Design the shaft of a 2 kW servo motor: 30 N m peak, 3000 rpm, 640 N radial at mid-key, 490 N axial either way. z = 0 is the mounting face, rearward positive.

- Output: 28 h6 from z = -55, usable to a square shoulder at -5; key 8 × 7 × 42 starting 3 from the tip; M8, 25 deep.
- Seal for 30 mm, z = -3 to 4.
- Front bearing, bore 30, z = 6 to 22, held both ways. The housing's opening before it is 42 mm.
- Rotor sheets, bore 34, z = 34 to 112, with a tab 3.9 wide and 1.5 high; a ring of 33.98 bore and 3 mm thickness at each end.
- Rear bearing, bore 20, z = 116 to 130.
- Encoder coupling: a plate at z = 132 to 133.5 with opposite windows for drivers 5 and 2.5 wide, between radii 5 and 8. Its 3 mm pip enters the shaft's centre.

10,000 a year, at about 90 °C.

All diameters step down from one collar, so the shaft is turned from C45 bar and its seats are ground between centres. The centres stay in both ends, and the rear one also takes the coupling's pip.

The 38 mm collar, z = 22 to 31, stops the front bearing on one side and the rotor on the other. A circlip groove at z = 4.4 to 6 holds the bearing's other side. At the relief under the bearing's rear end, bending is about 11 MPa, so unhardened C45 is ample for strength. It is too soft for the seal, whose lip rubs at 4.7 m/s at 3000 rpm and would wear a groove, so the track at z = -3 to 4 is induction-hardened to 55 HRC, then ground. The hardness may run out into the circlip groove, where bending is only about 10 MPa.

Seats are 30.01 and 20.01 mm for the bearings and 34.04 for the rotor's press fit. Shallow reliefs at the shoulders let the grinding wheel run out. A 4 mm keyway, open to the rear, takes the sheets' tabs.

Two dogs, 5 and 2.5 mm wide and 3 high, are milled on the 16 mm tail. Their unequal widths fix the encoder's angle to the rotor.

CAD program (build123d, mm):

```python
"""Shaft."""

import math
from build123d import *

K5 = 0.01
PRESS = 0.04
P9 = 0.03
LEAD_IN = 0.5
FRONT_BEARING = (30, 62, 16)
REAR_BEARING = (20, 47, 14)
FRONT_BEARING_AT, REAR_BEARING_AT = 6, 116
RETAINER_AT = FRONT_BEARING_AT + FRONT_BEARING[2]
STACK_L = 78
STACK_AT = 34
CORE_SEAT_D = 34
BALANCE_T = 3
CORE_KEYWAY_W = 4
CORE_KEYWAY_DEPTH = 2
SHAFT_D, SHAFT_OUT, SHAFT_USABLE, TIP_CHAMFER = 27.99, 55, 50, 1
KEY_W = 8
KEY_H = 7
KEY_L = 42
KEY_FROM_TIP = 3
KEYWAY_DEPTH = 4
END_THREAD, END_DRILL = 25, 30  # M8
TIP_CENTRE, TAIL_CENTRE, CENTRE_ANGLE = (12.2, 8.4, 6), (5.3, 2.5, 5.5), 60  # cone, bore behind it, its depth
SEAL_TRACK_D, SEAL_RAMP, COLLAR_D, REAR_SHOULDER_D, TAIL_D, TAIL_FACE = 29.96, (0.3, 0.6), 38, 26, 16, 131  # track induction-hardened to 55 HRC from z = -3 to 4, then ground
FRONT_CLIP = (28.6, 1.5, 1.6, 3.5, 5)  # DIN 471: groove diameter, clip, groove width, height of its back and of its lugs
RELIEF_W, RELIEF_DEPTH = 2, 0.3  # for the grinding wheel
MOTOR_DOGS = (5, 2.5)
DOG_H = 3
DOG_BORE = 10
TAIL_END = TAIL_FACE + DOG_H


def lean(depth, angle):
    """How far a wall with that draft moves over a depth."""
    return depth * math.tan(math.radians(angle))


def outline(corners, plane=Plane.XY):
    """A face through the corners; a third number rounds a corner."""
    with BuildSketch(plane) as sketch:
        with BuildLine():
            FilletPolyline(*[c[:2] for c in corners], radius=[c[2] if len(c) > 2 else 0 for c in corners], close=True)
        make_face()
    return sketch.sketch


def section(corners):
    """Half of a round piece, to be revolved about Z."""
    return outline(corners, Plane.XZ)


def blind_hole(diameter, depth, drill=None, drill_depth=None):
    """A drilled hole that goes down from z = 0, tapped to a depth if a smaller drill is given."""
    r, end = (drill or diameter) / 2, drill_depth or depth
    step = [(diameter / 2, -depth), (r, -depth)] if drill else []
    with BuildPart() as hole:
        revolve(section([(0, 1), (diameter / 2, 1), *step, (r, -end), (0, -end - lean(r, 20))]), Axis.Z)
    return hole.part


def tap_drill(thread):
    return {2.5: 2.05, 3: 2.5, 4: 3.3, 5: 4.2, 6: 5, 8: 6.8}[thread]


def tapped_hole(thread, depth, drill_depth):
    return blind_hole(thread, depth, tap_drill(thread), drill_depth)


def centre_hole(cone, bore, depth):
    """A centre that goes down from z = 0: its cone, and the bore that clears the machine's point."""
    cone_end = (cone - bore) / 2 / lean(1, CENTRE_ANGLE / 2)
    with BuildPart() as hole:
        revolve(section([(0, 0), (cone / 2, 0), (bore / 2, -cone_end), (bore / 2, -depth), (0, -depth - lean(bore / 2, 20))]), Axis.Z)
    return hole.part


def between_dogs(widths):
    """What is cut from a shaft's end, above z = 0, to leave a dog toward +X and one toward -X."""
    with BuildPart() as cut:
        Cylinder(TAIL_D, DOG_H + 1, align=(Align.CENTER, Align.CENTER, Align.MIN))
        for way, width in zip((1, -1), widths):
            half = [(width / 2, 0), (width / 2, DOG_H - LEAD_IN), (width / 2 - LEAD_IN, DOG_H)]
            extrude(outline([*half, *[(-y, z) for y, z in half[::-1]]], Plane.YZ), TAIL_D, dir=(way, 0, 0), mode=Mode.SUBTRACT)
        Cylinder(DOG_BORE / 2, DOG_H + 1, align=(Align.CENTER, Align.CENTER, Align.MIN))
    return cut.part


CORE_FROM, CORE_TO = STACK_AT - BALANCE_T, STACK_AT + STACK_L + BALANCE_T
REAR_JOURNAL_END = REAR_BEARING_AT + REAR_BEARING[2] + LEAD_IN
FRONT_JOURNAL_R, REAR_JOURNAL_R, CORE_SEAT_R = (FRONT_BEARING[0] + K5) / 2, (REAR_BEARING[0] + K5) / 2, (CORE_SEAT_D + PRESS) / 2
HUB_SHOULDER_AT = SHAFT_USABLE - SHAFT_OUT
FRONT_GROOVES = [(SHAFT_D / 2 - RELIEF_DEPTH, HUB_SHOULDER_AT - RELIEF_W, HUB_SHOULDER_AT), (FRONT_CLIP[0] / 2, FRONT_BEARING_AT - FRONT_CLIP[2], FRONT_BEARING_AT),
                 (FRONT_JOURNAL_R - RELIEF_DEPTH, RETAINER_AT - RELIEF_W, RETAINER_AT)]  # radius, from, to
REAR_GROOVES = [(REAR_JOURNAL_R - RELIEF_DEPTH, REAR_BEARING_AT, REAR_BEARING_AT + RELIEF_W), (CORE_SEAT_R - RELIEF_DEPTH, CORE_FROM, CORE_FROM + RELIEF_W / 2)]
SHAFT_FRONT = [(SHAFT_D / 2 - TIP_CHAMFER, -SHAFT_OUT), (SHAFT_D / 2, TIP_CHAMFER - SHAFT_OUT), (SHAFT_D / 2, HUB_SHOULDER_AT), (SEAL_TRACK_D / 2 - SEAL_RAMP[0], HUB_SHOULDER_AT),
               (SEAL_TRACK_D / 2, HUB_SHOULDER_AT + SEAL_RAMP[1]), (SEAL_TRACK_D / 2, FRONT_BEARING_AT - 1), (FRONT_JOURNAL_R, FRONT_BEARING_AT - 0.5),
               (FRONT_JOURNAL_R, RETAINER_AT), (COLLAR_D / 2 - LEAD_IN, RETAINER_AT), (COLLAR_D / 2, RETAINER_AT + LEAD_IN)]
SHAFT_REAR = [(TAIL_D / 2 - LEAD_IN, TAIL_END), (TAIL_D / 2, TAIL_END - LEAD_IN), (TAIL_D / 2, REAR_JOURNAL_END), (REAR_JOURNAL_R - LEAD_IN, REAR_JOURNAL_END),
              (REAR_JOURNAL_R, REAR_JOURNAL_END - LEAD_IN), (REAR_JOURNAL_R, REAR_BEARING_AT), (REAR_SHOULDER_D / 2, REAR_BEARING_AT), (REAR_SHOULDER_D / 2, CORE_TO),
              (CORE_SEAT_R - LEAD_IN, CORE_TO), (CORE_SEAT_R, CORE_TO - 2 * LEAD_IN), (CORE_SEAT_R, CORE_FROM), (COLLAR_D / 2, CORE_FROM)]
KEY_AT = KEY_FROM_TIP - SHAFT_OUT + KEY_L / 2

with BuildPart() as shaft:
    revolve(section([(0, -SHAFT_OUT), *SHAFT_FRONT, *SHAFT_REAR[::-1], (0, TAIL_END)]), Axis.Z)
    for r, a, b in FRONT_GROOVES + REAR_GROOVES:
        revolve(section([(r, a), (COLLAR_D, a), (COLLAR_D, b), (r, b)]), Axis.Z, mode=Mode.SUBTRACT)
    with BuildSketch(Plane.YZ.offset(SHAFT_D / 2 - KEYWAY_DEPTH)):
        with Locations((0, KEY_AT)):
            SlotOverall(KEY_L, KEY_W - P9, rotation=90)
    extrude(amount=KEY_H, mode=Mode.SUBTRACT)
    with BuildSketch(Plane.YZ.offset(CORE_SEAT_D / 2 - CORE_KEYWAY_DEPTH)):  # for the laminations' tabs
        with Locations((0, (STACK_AT + CORE_TO) / 2)):
            SlotCenterToCenter(CORE_TO - STACK_AT, CORE_KEYWAY_W, rotation=90)
    extrude(amount=KEY_H, mode=Mode.SUBTRACT)
    tail, tip = [between_dogs(MOTOR_DOGS), centre_hole(*TAIL_CENTRE)], [tapped_hole(8, END_THREAD, END_DRILL), centre_hole(*TIP_CENTRE)]
    for place, cuts in ((Pos(Z=TAIL_FACE), tail), (Pos(Z=-SHAFT_OUT) * Rot(X=180), tip)):
        for cut in cuts:
            with Locations(place):
                add(cut, mode=Mode.SUBTRACT)

result = shaft.part
```
